- Position: behind the skirt of a driverless truck, where slots let two safety scanners look out. The part closes off the drive wheel's room behind the slots and props the front of the deck.
- Datum: x = 0 at the rear bulkhead, front negative; y = 0 the centre plane; z = 0 the floor.
- Below: a base plate, top at z = 60. Above: the deck, underside at z = 197.
- Behind: two frame walls end at x = -395, from y = ±157 to ±167. The steered drive unit needs a radius of 150 about x = -235.
- In front: the skirt's inner faces at x = -430 and y = ±405. Its slots run from y = ±100 round the corners to x = -108, and reach up to z = 100. Round the scanners, forward of x = -378 and outward of y = ±345, the skirt is cut up to z = 137.
- Scanners: axes at (-395, ±368). Each needs a free view from 8° outward of straight back, round the corner, to 8° forward of straight across.
- A camera, 56 wide and 26 high, reaches back to x = -380 with its plug, at y = 0, z = 164.
- Cables must pass from the corners into the body at z = 125 to 140.
- Load: at most a battery's 540 N on the deck. 400 a year.

One strip of 5 mm S235 does both jobs, laser-cut and bent four times. The load is small, so the scanners' view decides the shape.

The middle stands at x = -400 to -395, against the ends of the frame walls. From y = ±240 the wings splay back to (-300, ±350) and then to (-100, ±385). Seen from a scanner, the wing's tip lies 3.3° off straight back, inside the 8° that the scanner doesn't use.

The slots set the wings' length. They run back to x = -108, so wings that ended at x = -120 would leave the last 12 mm of each open. Ending at x = -100 covers the slots with 8 mm to spare, and at y = ±385 the ends clear the bumper's screw holes at (-110, ±396).

The wings end at z = 110. That covers the slots by 10 mm and leaves 87 mm under the deck for cables. At the corners, where the skirt is cut higher than the wings, the scanners' own bodies stand in the opening, from z = 98 to 133. Only the middle, 430 mm wide, rises to z = 197 to carry the deck. It stops about 20 mm short of the first bends, so they run through the low strip only.

A 120 x 46 window lets the camera through, with 32 mm free at each side and 10 mm above and below. The inside bend radius is 6 mm.

The model, in build123d:

```python
"""Shroud. The wall behind the scanner slots. Its middle carries the deck; cables pass over its wings."""

from build123d import *

Z = (0, 0, 1)
BASE_Z = 52
BASE_T = 8
FLOOR_Z = BASE_Z + BASE_T
DECK_Z, DECK_T = 203, 6
SKIRT_T = 5
SHROUD_X, SHROUD_Y, WING, WING_Z = -400, 240, [(-300, 350), (-100, 385)], 110  # the wings end 8 behind the slots
TOWER_X = SHROUD_X + SKIRT_T
SIGHT_Z = 164
SIGHT_CUT = (90, 46)


def outline(*points, mode=Mode.ADD):
    """Sketches an outline through (x, y) or (x, y, radius) corners."""
    with BuildSketch(mode=Mode.PRIVATE) as face:
        Polygon(*(p[:2] for p in points), align=None)
        for x, y, r in (p for p in points if len(p) == 3):
            fillet(face.vertices().sort_by_distance((x, y, 0))[0], r)
    add(face.sketch, mode=mode)


def bent(t, r, *face):
    """Sketches a bent sheet's section: t thick to the left of the line face, with inside radius r."""
    points = [Vector(p) for p in face]
    left = [Vector(Z).cross(b - a).normalized() for a, b in zip(points, points[1:])]
    near, far = [face[0]], [tuple(points[0] + left[0] * t)[:2]]
    for p, a, b in zip(points[1:], left, left[1:]):
        q, outside = p + (a + b) * (t / (1 + a.dot(b))), a.cross(b).Z > 0
        near.append((p.X, p.Y, r + t * outside))
        far.append((q.X, q.Y, r + t * (not outside)))
    outline(*near, face[-1], tuple(points[-1] + left[-1] * t)[:2], *far[::-1])


def window(x, y, w, h, r, mode=Mode.SUBTRACT):
    with Locations((x, y)):
        RectangleRounded(w, h, r, mode=mode)


def block(x, y, z, mode=Mode.ADD):
    """A box between the limits x, y and z; a single number reaches that far to both sides."""
    x, y, z = (sorted(v) if isinstance(v, tuple) else (-v, v) for v in (x, y, z))
    with Locations((x[0], y[0], z[0])):
        Box(x[1] - x[0], y[1] - y[0], z[1] - z[0], align=Align.MIN, mode=mode)


half = [(SHROUD_X, SHROUD_Y), *WING]
with BuildPart() as part:
    with BuildSketch(Plane.XY.offset(FLOOR_Z)):
        bent(SKIRT_T, 6, *half[::-1], *((x, -y) for x, y in half))
    extrude(amount=WING_Z - FLOOR_Z)
    block((SHROUD_X, TOWER_X), SHROUD_Y - 25, (WING_Z, DECK_Z - DECK_T))
    with BuildSketch(Plane.YZ.offset(SHROUD_X)):
        window(0, SIGHT_Z, SIGHT_CUT[0] + 30, SIGHT_CUT[1], 6, Mode.ADD)
    extrude(amount=SKIRT_T, mode=Mode.SUBTRACT)

result = part.part
```
